The plate that closes a lamp tower's column and carries its belt drive. Positions are from the tower's axis; 100 a year.

- Four posts below, M8 in their ends, at radius 145 on the diagonals.
- Sixteen hollow shafts at radius 220, at ±10.5° and ±31.5° about each main axis. Each has a 35 × 47 × 7 ball bearing, fitted after the deck. It sits 2.2 mm above the deck's underside and rises up to 1.5 mm when hot. A shaft must stay up when its tube is taken off below; its shoulder is 39 mm wide.
- Nine belt idlers on M8 screws.
- A 56 mm gear motor hanging through at (0, 127), with 10 mm of travel along y.
- A 120 mm fan at the centre.
- Seven cable bushings for 30 mm holes, and an M20 gland.
- A 5 mm spring pin, pressed in from above at radius 191.5, 10.5° from the x axis. It stops the shafts at both ends of their half turn.
- A surrounding skirt, whose inner wall comes in to radius 236 on the diagonals and 258 elsewhere.
- M3 to M6 threads for electrics, to a hole list.

Bearings and idlers must keep their distances under belt pull, and the motor slides against springs that are anchored beside it, so one plate holds them all. It is 12.7 mm 6061: the outline and large openings are laser cut, then the seats are milled and the threads cut.

Each bearing seat is bored from above to 47.02 mm, a sliding fit, so that a hot tube can push its bearing up. The seat stops 1 mm short of the underside. The 44 mm lip left there catches the bearing when the tube is gone. It also passes over the 35 mm shafts with 4.5 mm all round when the deck is lowered, and its lower edge is chamfered to lead them in.

The idlers screw straight into the plate, with 12 mm of M8 thread engaged. The motor's opening is a slot 58 mm wide and 68 mm long. The edge runs at radius 250, with four round notches in to 231 where the skirt comes close.

The model, in build123d:

```python
"""Top deck."""

import math
from build123d import *

LAMP_R = 220  # pitch circle of the lamps
LAMP_STEP = 21  # degrees between the lamps of one bank
BANKS = [-90, 0, 90, 180]  # front, right, rear, left
GAPS = [a + 45 for a in BANKS]  # uprights, outriggers and handles stand between the banks
IN_BANK = [LAMP_STEP * (k - 1.5) for k in range(4)]
LAMPS = [a + b for a in BANKS for b in IN_BANK]
PLATE = 12.7  # base plate and top deck
CLEAR = {3: 3.4, 4: 4.5, 5: 5.5, 6: 6.6, 8: 9}  # clearance holes
BASE_Z = 73
BASE_TOP = BASE_Z + PLATE
FAN_OPENING, FAN_PITCH = 114, 105  # 120 mm fan
FAN_HOLES_TURNED = [(x * FAN_PITCH / 2**0.5, y * FAN_PITCH / 2**0.5) for x, y in ((1, 0), (0, 1), (-1, 0), (0, -1))]
GLAND_AT = (-128, 73)
GLAND_THREAD = 20
UPRIGHT_R = 145
UPRIGHT_L = 1222
RAIL_HOLES = [(-45, 0), (45, 0)]
CROWN_RAILS = [180, 0]
CROWN_RAIL_R = 140
GEAR = {"Fuse block": (0, -27, 54), "Distribution block": (0, 27, 54), "Inrush limiter": (1, -27, 54), "Mains filter": (1, 27, 54),
        "Circuit breaker": (2, 36, 36), "Contactor A": (2, 0, 36), "Contactor B": (2, -36, 36),
        "Power supply": (3, -38, 54), "Supply fuse": (3, -7, 8), "Safety relay": (3, 19.5, 45), "Safety receiver": (3, 53.25, 22.5)}  # rail, place on it, width
BEARING_D = 47
BEARING_SEAT = BEARING_D + 0.02
BEARING_LIP_D, BEARING_LIP = 44, 1  # a lip 1.2 under the bearing; the shaft hangs on it while its tube is out
DECK_R, DECK_NOTCH_AT, DECK_NOTCH_R = 250, 255, 24
DECK_Z = BASE_TOP + UPRIGHT_L
DECK_TOP = DECK_Z + PLATE
GROMMET_R = 100
GROMMET_HOLE = 30
MAINS_AT, SIGNAL_AT, BOND_WAY = (-105, 45), (-127, -72), (127, -72)  # further grommets
DECK_EARTHS = [((-95, 150), GLAND_AT), ((95, -150), BOND_WAY)]  # the cord's own earth screw and that of the bonding wire, each with the point that it faces
BELT_PITCH = 5
BELT_TEETH = 450
BELT_BACK = 1.17
SHUTTER_TEETH = 36
MOTOR_TEETH = 24
IDLER_D = 22
GAP_IDLER_R, BANK_IDLER_R, LOOP_IDLER = 214.9, 231.9, (83, 32)  # whole teeth lie between the pulleys, so each shaft stands within 1.5 degrees of its set angle
MOTOR_BANK = BANKS[2]
MOTOR_D = 56
MOTOR_TRAVEL = 10
MOTOR_SCREWS = [(x * 42, y * 15) for x in (-1, 1) for y in (-1, 1)]
ANCHOR_X = 54
ANCHOR_FAR = 48
MASTER = 6  # the shutter that carries the limit cam
CAM_LOW = 30
SWITCH_ANGLE = 145
STOP_R = 28.5
STOP_D = 5
BOARD_AT = (0, -133)
BOARD_HOLES = [(x, y) for x in (-70, 0, 70) for y in (-35, 35)]
SKIRT_SCREW_R = 196
PILLAR_R = 178
CLIP_REACH = 11
HARNESS_POST = (72, -GEAR["Safety relay"][1] - CLIP_REACH)
STANDOFF_R = LAMP_R * math.cos(math.radians(LAMP_STEP / 2))
STANDOFF_ANGLES = [-LAMP_STEP, LAMP_STEP]
SWITCH_H = 15.9  # body height
SWITCH_T = 10.3  # body thickness
SWITCH_HX = 22.2  # holes' distance along the body
SWITCH_HY = 10.3  # holes' distance across the body
SWITCH_HINGE = -11.5  # lever's hinge along the body, from its middle
SWITCH_TILT = 6.89  # lever's slope when free
SWITCH_LEVER = 25  # lever's length from its hinge to its tip or to the roller's axis
SWITCH_ROLLER = 4.8  # roller's diameter
SWITCH_PIVOT = (SWITCH_HINGE, SWITCH_H / 2 + 0.25)
ROLLER_AT = (SWITCH_LEVER, 1.2 + SWITCH_ROLLER / 2)
SWITCH_HOLES = [(s * SWITCH_HX / 2, -s * SWITCH_HY / 2) for s in (-1, 1)]


def polar(r, angle, side=0):
    """The point at radius r on the ray at this angle, moved sideways to the left."""
    c, s = math.cos(math.radians(angle)), math.sin(math.radians(angle))
    return r * c - side * s, r * s + side * c


def station(angle, r=0, z=0, side=0):
    """A frame on the ray at this angle, with x pointing outward."""
    return Rot(0, 0, angle) * Pos(r, side, z)


def rim(part, z, radius):
    """The circular edges of that radius at that height."""
    return [e for e in part.edges().filter_by(GeomType.CIRCLE) if abs(e.arc_center.Z - z) < 0.01 and abs(e.radius - radius) < 0.01]


def pitch_radius(teeth):
    return teeth * BELT_PITCH / (2 * math.pi)


def belt_wheels(motor_r):
    """Centre and pitch radius of each wheel, anticlockwise; an idler on the belt's back has a negative radius."""
    back, wheels = -IDLER_D / 2 - BELT_BACK, []
    for bank in BANKS:
        pulleys = [(*polar(LAMP_R, bank + a), pitch_radius(SHUTTER_TEETH)) for a in IN_BANK]
        middle = [(*polar(BANK_IDLER_R, bank), back)]
        if bank == MOTOR_BANK:
            middle = [(*polar(LOOP_IDLER[0], bank, -LOOP_IDLER[1]), back), (*polar(motor_r, bank), pitch_radius(MOTOR_TEETH)), (*polar(LOOP_IDLER[0], bank, LOOP_IDLER[1]), back)]
        wheels += pulleys[:2] + middle + pulleys[2:] + [(*polar(GAP_IDLER_R, bank + 45), back)]
    return wheels


def belt_legs(motor_r):
    """For each wheel: centre, radius, the belt's heading on arrival, its wrap, and the straight run that follows."""
    wheels, runs = belt_wheels(motor_r), []
    for (x0, y0, r0), (x1, y1, r1) in zip(wheels, wheels[1:] + wheels[:1]):
        span = math.hypot(x1 - x0, y1 - y0)
        lean = math.asin((r1 - r0) / span)
        runs.append((math.atan2(y1 - y0, x1 - x0) - lean, span * math.cos(lean)))
    return [(x, y, r, runs[k - 1][0], (runs[k][0] - runs[k - 1][0]) % math.copysign(2 * math.pi, r), runs[k][1]) for k, (x, y, r) in enumerate(wheels)]


def motor_radius():
    """Where the springs hold the motor, with the belt taut."""
    r = LOOP_IDLER[0] + MOTOR_D
    for _ in range(8):
        r += (BELT_TEETH * BELT_PITCH - sum(radius * wrap + run for _, _, radius, _, wrap, run in belt_legs(r))) / 2
    return r


MOTOR_R = motor_radius()
MOTOR_SEAT = polar(round(MOTOR_R), MOTOR_BANK)
BELT_LEGS = belt_legs(MOTOR_R)
IDLERS = [(x, y) for x, y, r, *_ in BELT_LEGS if r < 0]


def switch_place(side):
    """The open (-1) or closed (1) limit switch, its roller just clear of the cam's base circle."""
    roller = Vector(*SWITCH_PIVOT) + Vector(*ROLLER_AT).rotate(Axis.Z, SWITCH_TILT)
    seat = station(LAMPS[MASTER], LAMP_R, DECK_TOP) * station(side * SWITCH_ANGLE, CAM_LOW + 0.2 + SWITCH_ROLLER / 2) * Rot(0, 0, 90)
    return seat * (Location() if side > 0 else Location((0, 0, SWITCH_T), (0, 180, 0))) * Pos(-roller)


SPINDLES = [polar(LAMP_R, a) for a in LAMPS]
UPRIGHTS = [polar(UPRIGHT_R, a) for a in GAPS]
GROMMETS = [polar(GROMMET_R, a) for a in GAPS] + [MAINS_AT, SIGNAL_AT, BOND_WAY]
PILLARS = [polar(PILLAR_R, a) for a in GAPS]
STANDOFFS = [polar(STANDOFF_R, a + b) for a in BANKS for b in STANDOFF_ANGLES]
SKIRT_SCREWS = [polar(SKIRT_SCREW_R, a + b) for a in BANKS for b in STANDOFF_ANGLES]
MOTOR_PLATE_SCREWS = [(MOTOR_SEAT[0] + x, MOTOR_SEAT[1] + y) for x, y in MOTOR_SCREWS]
BOARD_POSTS = [(BOARD_AT[0] + x, BOARD_AT[1] + y) for x, y in BOARD_HOLES]
SWITCH_SCREWS = [tuple((switch_place(side) * Pos(x, y)).position)[:2] for side in (-1, 1) for x, y in SWITCH_HOLES]
RAIL_POSTS = [polar(CROWN_RAIL_R, a, -x) for a in CROWN_RAILS for x, _ in RAIL_HOLES]
DECK_ANCHORS = [(s * ANCHOR_X, MOTOR_SEAT[1] + ANCHOR_FAR) for s in (-1, 1)]
STOP_PIN = polar(LAMP_R - STOP_R, LAMPS[MASTER])
DECK_TAPS = {3: BOARD_POSTS + SWITCH_SCREWS, 4: FAN_HOLES_TURNED + MOTOR_PLATE_SCREWS + DECK_ANCHORS + RAIL_POSTS + [HARNESS_POST], 5: SKIRT_SCREWS + [at for at, _ in DECK_EARTHS], 6: STANDOFFS + PILLARS, 8: IDLERS}


def deck_outline():
    with BuildSketch() as plan:
        Circle(DECK_R)
        with Locations(*[polar(DECK_NOTCH_AT, a) for a in GAPS]):
            Circle(DECK_NOTCH_R, mode=Mode.SUBTRACT)  # room for the skirt's deep valleys
        Circle(FAN_OPENING / 2, mode=Mode.SUBTRACT)
        with Locations(*GROMMETS):
            Circle(GROMMET_HOLE / 2, mode=Mode.SUBTRACT)
        with Locations(MOTOR_SEAT):
            SlotCenterToCenter(MOTOR_TRAVEL, MOTOR_D + 2, rotation=MOTOR_BANK, mode=Mode.SUBTRACT)
    return plan.sketch


with BuildPart() as deck:
    extrude(deck_outline(), amount=PLATE)
    with Locations(*[(*at, PLATE) for at in SPINDLES]):
        CounterBoreHole(BEARING_LIP_D / 2, BEARING_SEAT / 2, PLATE - BEARING_LIP)
    chamfer(rim(deck, PLATE, BEARING_SEAT / 2), 1)
    chamfer(rim(deck, 0, BEARING_LIP_D / 2), 0.4)  # a bore finds a bare shaft that leans by 6
    with Locations(GLAND_AT):
        Hole(GLAND_THREAD / 2)  # M20 x 1.5
    with Locations(*UPRIGHTS):
        Hole(CLEAR[8] / 2)
    with Locations(STOP_PIN):
        Hole(STOP_D / 2)
    for size, places in DECK_TAPS.items():
        with Locations(*places):
            Hole(size / 2)

result = deck.part
```
